Design the outlet end of a small sea-water jet pump. It turns 12 l/s of swirling water into about 65 N of thrust.

- Datum: pump axis, z = 0 at the outlet, forward positive.
- Duct: ends at z 70.5, inner radius 54.8 and outer 56 there, the bore narrowing 0.6° forward, with a notch 3.3 mm wide on the keel side. Six tapping screws, ST2.9 x 9.5, enter radially at z 86, their heads seated at radius 57.7, the first at the keel.
- A liner begins at z 94.3.
- Shaft: its 6 mm end, z 63 to 76.5, runs in a bush of 8 mm outside diameter with a 12 mm flange at z 74. The bush needs water and must follow a shaft slightly off centre.
- The shaft's nut, 15 mm over corners, reaches down to z 78. The impeller turns ahead of it; its boss, 32 mm across, ends at z 89.
- A ring guard rests inside at z 79. Its six spokes, 2 mm wide, lie midway between the screws and reach radius 53.7 above z 85.
- 150 N sideways at the outlet.
- Straight-pull tool; 4,000 a year.

Thrust sets the outlet. At 12 l/s a 53 mm bore has 2,200 mm², so the jet leaves at 5.5 m/s and gives 1,025 x 0.012² / 0.0022 = 67 N. The cone runs from the duct's outside down to that bore with a wall of 3 mm, measured across the axis. Over the last 2.5 mm the bore is straight, and the wall thins to 2 mm at the outlet.

Six vanes take out the swirl and carry the hub. One stands behind each screw, so its outer end lies in the shadow of the screw's boss. The vanes are 1.8 mm thick at the top and thicken astern with the draft.

The hub is 34 mm across, hollow for the nut, and tapers into a tail. Its seat holds an O-ring of 2 mm section round the bush in a 1.6 mm gap; with 0.5 mm of room all round, the bush can follow the shaft. A bore through the tail waters it.

The spigot bears on six lands and is relieved between them. It is ASA, moulded, with the screw holes drilled afterwards. A key sets its angle.

The model, in FreeCAD:

```python
"""Nozzle."""

from math import radians, tan
import FreeCAD as App
import Part
from FreeCAD import Vector

DRAFT = 0.6  # degrees, injection mouldings
LEAN = tan(radians(DRAFT))
SLEEVE_R = 50
DUCT_TOP = 151
DUCT_END = 70.5
DUCT_R, DUCT_BORE, DUCT_LIP = 57, 54, 56  # at the top; the lip meets the nozzle
DUCT_SCREWS, DUCT_SCREW_Z = 6, 86
TAP_PILOT = 2.4
NOZZLE_HOLE = 11.5
KEY_W = 3
KEY_H = 3
LEAD_IN = 0.5
LAND_W, FIT_RELIEF = 8, 0.45  # spigots bear on a land at each screw and are relieved between
BOSS_W = 5.8
OUTLET_R, OUTLET_LAND, NOZZLE_WALL = 28.5, 2.5, 3
NOZZLE_TOP, NOZZLE_PLAY = 94, 0.12
VANE_T, VANE_TOP = 1.8, 79  # one vane behind each screw
VANE_BOSS_R = 46.8
HUB_R, HUB_WALL, HUB_TOP, HUB_END, TAIL_END, TAIL_R = 17, 2.2, 87, 47, 21, 5.2
BUSH_Z = 74
BUSH_D = 8
BUSH_RING_SEAT = 5.6
BUSH_RING_DEPTH = 2.6
BUSH_FLOAT = 0.5
GRID_H = 6
GRID_TOP = VANE_TOP + GRID_H
SPOKE_T = 2
SPOKE_END = 51.7
SPOKE_PLAY = 0.15


def on_circle(shape, count, start):
    """Copies of a shape, turned about z."""
    return [shape.rotated(Vector(0, 0, 0), Vector(0, 0, 1), start + 360 * k / count) for k in range(count)]


def duct_r(z):
    return DUCT_R + (DUCT_TOP - z) * LEAN


def duct_bore(z):
    return DUCT_BORE + (DUCT_TOP - z) * LEAN


def turned(*points, seam=0):
    """A body of revolution about z, from (radius, z) points, with its seam at the given angle."""
    corners = [Vector(r, 0, z) for r, z in points]
    profile = Part.Face(Part.makePolygon(corners + corners[:1]))
    body = profile.revolve(Vector(0, 0, 0), Vector(0, 0, 1), 360)
    return body.rotated(Vector(0, 0, 0), Vector(0, 0, 1), seam)


def strip(x, length, width, z, height):
    """A bar along +x with drafted sides."""
    low, high = width / 2, width / 2 - height * LEAN
    corners = [Vector(x, -low, z), Vector(x, low, z), Vector(x, high, z + height), Vector(x, -high, z + height)]
    return Part.Face(Part.makePolygon(corners + corners[:1])).extrude(Vector(length, 0, 0))


def boss_outline(rise):
    """Section of a vane's screw boss, rounded towards the hub."""
    radius = 1.5 - rise * LEAN
    x, y, z = VANE_BOSS_R + 1.5, BOSS_W / 2 + (DUCT_SCREW_Z - HUB_END) * LEAN - 1.5, HUB_END + rise
    near, far, side = x - radius, VANE_BOSS_R + 20, y + radius
    up = Vector(0, 0, 1)
    return Part.Wire([
        Part.makeCircle(radius, Vector(x, -y, z), up, 180, 270),
        Part.makeLine(Vector(x, -side, z), Vector(far, -side, z)),
        Part.makeLine(Vector(far, -side, z), Vector(far, side, z)),
        Part.makeLine(Vector(far, side, z), Vector(x, side, z)),
        Part.makeCircle(radius, Vector(x, y, z), up, 90, 180),
        Part.makeLine(Vector(near, y, z), Vector(near, -y, z)),
    ])


NOZZLE_SLOPE = (DUCT_LIP - OUTLET_R) / DUCT_END


def nozzle_bore(z):
    return OUTLET_R - NOZZLE_WALL + NOZZLE_SLOPE * z


VANE_EDGE = ((HUB_R - 1, HUB_END + 6), (nozzle_bore(OUTLET_LAND) + 0.3, 0.4))  # trailing edge, from the hub to the outlet


def vane():
    """One guide vane along +x, with the boss for a screw at its outer end."""
    wall, hub = duct_bore(DUCT_END) - 1.5, HUB_R - 1
    blade = strip(0, 2 * DUCT_R, VANE_T + 2 * VANE_TOP * LEAN, 0, VANE_TOP)
    boss = Part.makeLoft([boss_outline(0), boss_outline(NOZZLE_TOP - 2 - HUB_END)], True, True)
    limits = turned(*VANE_EDGE, (wall, DUCT_END - 2), (wall, NOZZLE_TOP), (hub, NOZZLE_TOP), seam=180)
    return blade.fuse(boss).common(limits).removeSplitter()


drilled = True

spigot, knee = duct_bore(DUCT_END) - NOZZLE_PLAY - FIT_RELIEF, DUCT_END - 3
rim, rim_bore = spigot - (NOZZLE_TOP - DUCT_END) * LEAN, nozzle_bore(knee) + (NOZZLE_TOP - knee) * LEAN
hub_lean, passage, seat, seat_z = (HUB_TOP - HUB_END) * LEAN, BUSH_D / 2 + BUSH_FLOAT, BUSH_RING_SEAT, BUSH_Z - BUSH_RING_DEPTH

# the shell's seam falls in a spoke notch, the bore's behind a vane
shell = turned((HUB_R, 0), (OUTLET_R, 0), (DUCT_LIP, DUCT_END), (spigot, DUCT_END), (rim, NOZZLE_TOP - 1), (rim - LEAD_IN, NOZZLE_TOP),
               (rim_bore + 1, NOZZLE_TOP), (rim_bore, NOZZLE_TOP - 2))
bore = turned((HUB_R - 1, -1), (nozzle_bore(OUTLET_LAND), -1), (nozzle_bore(OUTLET_LAND), OUTLET_LAND), (nozzle_bore(knee), knee),
              (rim_bore, NOZZLE_TOP - 2), (HUB_R - 1, NOZZLE_TOP - 2), seam=90)
nozzle = shell.cut(bore)

# strips round the spigot, one at each screw
land = turned((spigot - 1, DUCT_END), (spigot + FIT_RELIEF, DUCT_END), (rim + FIT_RELIEF, NOZZLE_TOP - 3), (rim - 1, NOZZLE_TOP - 0.5), seam=180)
land = land.common(strip(SLEEVE_R - 10, 20, LAND_W, DUCT_END, NOZZLE_TOP))

# hub and tail cone, with the bush's seat and a passage that waters it
hub = turned((passage - 1.5, TAIL_END), (TAIL_R, TAIL_END), (HUB_R + hub_lean, HUB_END), (HUB_R, HUB_TOP), (HUB_R - HUB_WALL, HUB_TOP),
             (HUB_R - HUB_WALL - hub_lean, HUB_END + 1), (seat + 3.4, TAIL_END + 14), (seat + 2.3, TAIL_END + 14), (seat + 1.8, BUSH_Z), (seat + 0.2, BUSH_Z), (seat, BUSH_Z - LEAD_IN),
             (seat, seat_z), (passage + 0.1, seat_z), (passage - 0.3, TAIL_END + 14))

key = Part.makeBox(KEY_W, DUCT_LIP - spigot + 0.9, KEY_H - 0.2, Vector(-KEY_W / 2, spigot - 1, DUCT_END))

nozzle = nozzle.multiFuse(on_circle(land, DUCT_SCREWS, 90) + on_circle(vane(), DUCT_SCREWS, 90) + [hub, key]).removeSplitter()

# for the outlet guard's spokes
slot, floor, flare = SPOKE_T / 2 + SPOKE_PLAY, GRID_TOP - 2 * SPOKE_PLAY, NOZZLE_TOP - 1.5
corners = [Vector(SPOKE_END - 1, y, z) for y, z in (
    (slot, floor), (slot + 0.1, flare), (slot + 1, NOZZLE_TOP + 0.5),
    (-slot - 1, NOZZLE_TOP + 0.5), (-slot - 0.1, flare), (-slot, floor))]
notch = Part.Face(Part.makePolygon(corners + corners[:1])).extrude(Vector(2 * NOZZLE_WALL, 0, 0))
nozzle = nozzle.cut(on_circle(notch, DUCT_SCREWS, 0))

if drilled:
    # holes drilled inward after moulding, right through the bosses
    hole = Part.makeCylinder(TAP_PILOT / 2, NOZZLE_HOLE + 1, Vector(duct_r(DUCT_SCREW_Z - 3) - NOZZLE_HOLE, 0, DUCT_SCREW_Z), Vector(1, 0, 0))
    nozzle = nozzle.cut(on_circle(hole, DUCT_SCREWS, 90))

result = nozzle.removeSplitter()
Part.show(result)
```
